Please design the black nose plate that closes the front of a toy drone and aims its camera.

Work in the nose plane, which already leans so that the camera looks 8 degrees down; v is up from the shell seam, depth is behind this plane. Below the seam the plane is the skin; above it the skin leans back, and is 0.5 mm behind the plane at v = 2.7. The opening runs from v = 2.7 to -12.3 mm and is 19.9 mm wide near the top and 18.4 mm near the chin, with corner radii of 2.2 and 4.3 mm. The ABS shell wall round it is 1 mm thick. Ribs at x = ±4 back the plate at a depth of 2.15 mm, near its top and bottom edges.

The camera is 8 x 8 x 2.8 mm. Ahead of it come a barrel 6.5 mm across and 2 mm long, then a snout 1.6 mm across and 1.35 mm long. Its axis is at v = -5.5, and it must sit square. Expect light knocks and indoor use. The front should have some relief. Yearly need: 100,000.

The plate has to fill the opening, resist being pulled out and hold the camera square. It is ABS, like the shell it will be glued to, and injection moulded so that camera socket, flange and front relief come in one shot.

It is 1.45 mm thick, leaves 0.1 mm all round, and lies 0.1 mm under the skin below the seam. Above the seam, where the skin leans back, it comes to stand proud, by almost 0.4 mm at its top edge. A flange 0.6 mm wide and 1.1 mm thick reaches behind the shell wall at the sides and chin. With the ribs at its back it is wedged both ways, and the flange is where the glue goes.

A square socket with walls 1.1 to 1.2 mm thick takes the camera in an 8.1 mm pocket, which keeps it from turning; glue keeps it in. The socket stops 1 mm short of the camera's back. The lens hole widens from 1.8 to 2.1 mm toward the front.

The level grooves, ring and notched bezel are for looks. They are 0.35 mm deep, which leaves 1.1 mm of plate.

The model, in FreeCAD:

```python
"""Faceplate."""

import math

import FreeCAD as App
import Part
from FreeCAD import Vector

WALL = 1.0
GAP = 0.1  # between mouldings that fit together
DRAFT = 1
LEAST_DRAFT = 0.6
GLUE_GAP = 0.05
FACE_HALF, FACE_CHIN_HALF, FACE_TOP, FACE_BOTTOM, FACE_CROWN = 9.85, 9.1, 2.6, -12.2, 0.7
FACE_CORNER, FACE_CHIN_CORNER = 2.1, 4.2
FACE_SINK, FACE_T, FLANGE_W, FLANGE_T, CAMERA_WALL = 0.1, 1.45, 0.6, 1.1, 1.25
FACE_FILLET = 0.55  # in the inside corners of its back
LENS_AT, RING_R, BEZEL_R, LENS_HOLE = -5.5, 4.7, 3.35, 1.8
BEZEL_NOTCH_W, BEZEL_NOTCH_DEEP = 2.6, 0.35
GROOVES, GROOVE_PITCH, GROOVE_W, GROOVE_DEEP = range(-4, 6), 1.37, 0.6, 0.35
FACE_BACK = -WALL - GLUE_GAP - FLANGE_T
CAMERA_W = 8
CAMERA_T = 2.8
BARREL_L = 2


def edges_at(shape, z):
    """The edges centred at height z."""
    return [e for e in shape.Edges if abs(e.CenterOfMass.z - z) < 1e-4]


def face_outline(z, height, grow=0.0):
    """The rounded trapezoid of the faceplate, as a slab that stands on z."""
    top, bottom = FACE_TOP + grow, FACE_BOTTOM - grow
    brow, chin = (FACE_HALF + grow, top - FACE_CROWN), (FACE_CHIN_HALF + grow, bottom + 0.2)
    brow_r, brow_l = Vector(brow[0], brow[1], z), Vector(-brow[0], brow[1], z)
    chin_r, chin_l = Vector(chin[0], chin[1], z), Vector(-chin[0], chin[1], z)
    outline = Part.Wire([
        Part.Arc(brow_r, Vector(0, top, z), brow_l).toShape(),
        Part.LineSegment(brow_l, chin_l).toShape(),
        Part.Arc(chin_l, Vector(0, bottom, z), chin_r).toShape(),
        Part.LineSegment(chin_r, brow_r).toShape(),
    ])
    slab = Part.Face(outline).extrude(Vector(0, 0, height))
    middle = z + height / 2
    slab = slab.makeFillet(FACE_CORNER + grow, [e for e in edges_at(slab, middle) if e.CenterOfMass.y > LENS_AT])
    return slab.makeFillet(FACE_CHIN_CORNER + grow, [e for e in edges_at(slab, middle) if e.CenterOfMass.y < LENS_AT])


def rounded_rectangle(width, height, radius, top, z):
    """A wire centred on x = 0, with its upper side at y = top."""
    x, bottom = width / 2, top - height
    k = radius * (1 - math.sqrt(0.5))

    def line(a, b):
        return Part.LineSegment(Vector(*a, z), Vector(*b, z)).toShape()

    def arc(a, b, c):
        return Part.Arc(Vector(*a, z), Vector(*b, z), Vector(*c, z)).toShape()

    return Part.Wire([
        line((-x + radius, bottom), (x - radius, bottom)),
        arc((x - radius, bottom), (x - k, bottom + k), (x, bottom + radius)),
        line((x, bottom + radius), (x, top - radius)),
        arc((x, top - radius), (x - k, top - k), (x - radius, top)),
        line((x - radius, top), (-x + radius, top)),
        arc((-x + radius, top), (-x + k, top - k), (-x, top - radius)),
        line((-x, top - radius), (-x, bottom + radius)),
        arc((-x, bottom + radius), (-x + k, bottom + k), (-x + radius, bottom)),
    ])


def lens_square(half, z):
    """A square wire around the lens axis."""
    corners = [(-half, -half), (half, -half), (half, half), (-half, half), (-half, -half)]
    return Part.makePolygon([Vector(x, LENS_AT + y, z) for x, y in corners])


front, back = -FACE_SINK, -FACE_SINK - FACE_T

groove_z = front - GROOVE_DEEP


def groove_disc(radius):
    return Part.makeCylinder(radius, 2 * GROOVE_DEEP, Vector(0, LENS_AT, groove_z))


strips = Part.makeCompound([
    Part.makeBox(2 * FACE_HALF, GROOVE_W, 2 * GROOVE_DEEP,
                 Vector(-FACE_HALF, LENS_AT + k * GROOVE_PITCH - GROOVE_W / 2, groove_z))
    for k in GROOVES
])
strips = strips.common(face_outline(groove_z, 2 * GROOVE_DEEP, -0.4)).cut(groove_disc(RING_R))
notch_l = 2 * BEZEL_R - GROOVE_W  # ends within the bezel's groove
notches = Part.makeBox(BEZEL_NOTCH_W, notch_l, 2 * GROOVE_DEEP,
                       Vector(-BEZEL_NOTCH_W / 2, LENS_AT - notch_l / 2, groove_z))
bezel = groove_disc(BEZEL_R).cut(groove_disc(BEZEL_R - GROOVE_W)).fuse(notches)
bezel = bezel.cut(groove_disc(BEZEL_R - GROOVE_W - BEZEL_NOTCH_DEEP)).removeSplitter()

socket_w = CAMERA_W + 2 * CAMERA_WALL
socket_top = LENS_AT + socket_w / 2

# between the flange and the socket, which joins it at the chin
island = Part.Face(rounded_rectangle(socket_w, 2 * socket_w, 0.8, socket_top, back)).extrude(Vector(0, 0, -FLANGE_T))
recess = face_outline(back - FLANGE_T, FLANGE_T, -FLANGE_T).cut(island)
recess = recess.makeFillet(FACE_FILLET + GAP, [e for e in edges_at(recess, back - FLANGE_T / 2)
                                               if e.CenterOfMass.y < FACE_BOTTOM + 2 * FLANGE_T])
recess = recess.makeFillet(FACE_FILLET, edges_at(recess, back))

# for the 8 x 8 camera module
pocket_half = CAMERA_W / 2 + GLUE_GAP
pocket = Part.makeLoft([
    lens_square(pocket_half + 6 * math.tan(math.radians(LEAST_DRAFT)), back - 6),
    lens_square(pocket_half, back),
], True, True)
pocket = pocket.makeFillet(FACE_FILLET, edges_at(pocket, back))

plate = face_outline(FACE_BACK, front - FACE_BACK)
plate = plate.makeFillet(0.25, edges_at(plate, front))
plate = plate.cut(strips).cut(bezel)

# flange behind the chin
flange = face_outline(FACE_BACK, FLANGE_T, FLANGE_W)
flange = flange.cut(Part.makeBox(30, 10, FLANGE_T, Vector(-15, -0.4, FACE_BACK)))
plate = plate.fuse(flange).removeSplitter()
plate = plate.cut(recess)

# socket for the camera
socket_end = back - BARREL_L - CAMERA_T + 1
inset = (FACE_BACK - socket_end) * math.tan(math.radians(DRAFT))
socket = Part.makeLoft([
    rounded_rectangle(socket_w - 2 * inset, socket_w - 2 * inset, 0.8 - inset, socket_top - inset, socket_end),
    rounded_rectangle(socket_w, socket_w, 0.8, socket_top, FACE_BACK),
], True, True)
plate = plate.fuse(socket).removeSplitter()

# a cove at its root on the chin
cove_half = socket_w / 2 - 1
cove_y, cove_z = LENS_AT - socket_w / 2 - FACE_FILLET + 0.02, FACE_BACK - FACE_FILLET
a = Vector(-cove_half, cove_y, FACE_BACK)
b = Vector(-cove_half, cove_y + 2 * FACE_FILLET, FACE_BACK)
c = Vector(-cove_half, cove_y + 2 * FACE_FILLET, cove_z)
d = Vector(-cove_half, cove_y + FACE_FILLET, cove_z)
middle = Vector(-cove_half, cove_y + FACE_FILLET * math.sqrt(0.5), cove_z + FACE_FILLET * math.sqrt(0.5))
cove = Part.Face(Part.Wire([
    Part.LineSegment(a, b).toShape(),
    Part.LineSegment(b, c).toShape(),
    Part.LineSegment(c, d).toShape(),
    Part.Arc(d, middle, a).toShape(),
])).extrude(Vector(2 * cove_half, 0, 0))
plate = plate.fuse(cove).removeSplitter()

plate = plate.cut(pocket)
mouth = [e for e in edges_at(plate, socket_end)
         if max(abs(e.CenterOfMass.x), abs(e.CenterOfMass.y - LENS_AT)) < (CAMERA_W + CAMERA_WALL) / 2]
plate = plate.makeChamfer(0.3, mouth)
plate = plate.cut(Part.makeCone(LENS_HOLE / 2, LENS_HOLE / 2 + 0.15, FACE_T, Vector(0, LENS_AT, back)))

result = plate
Part.show(result)
```
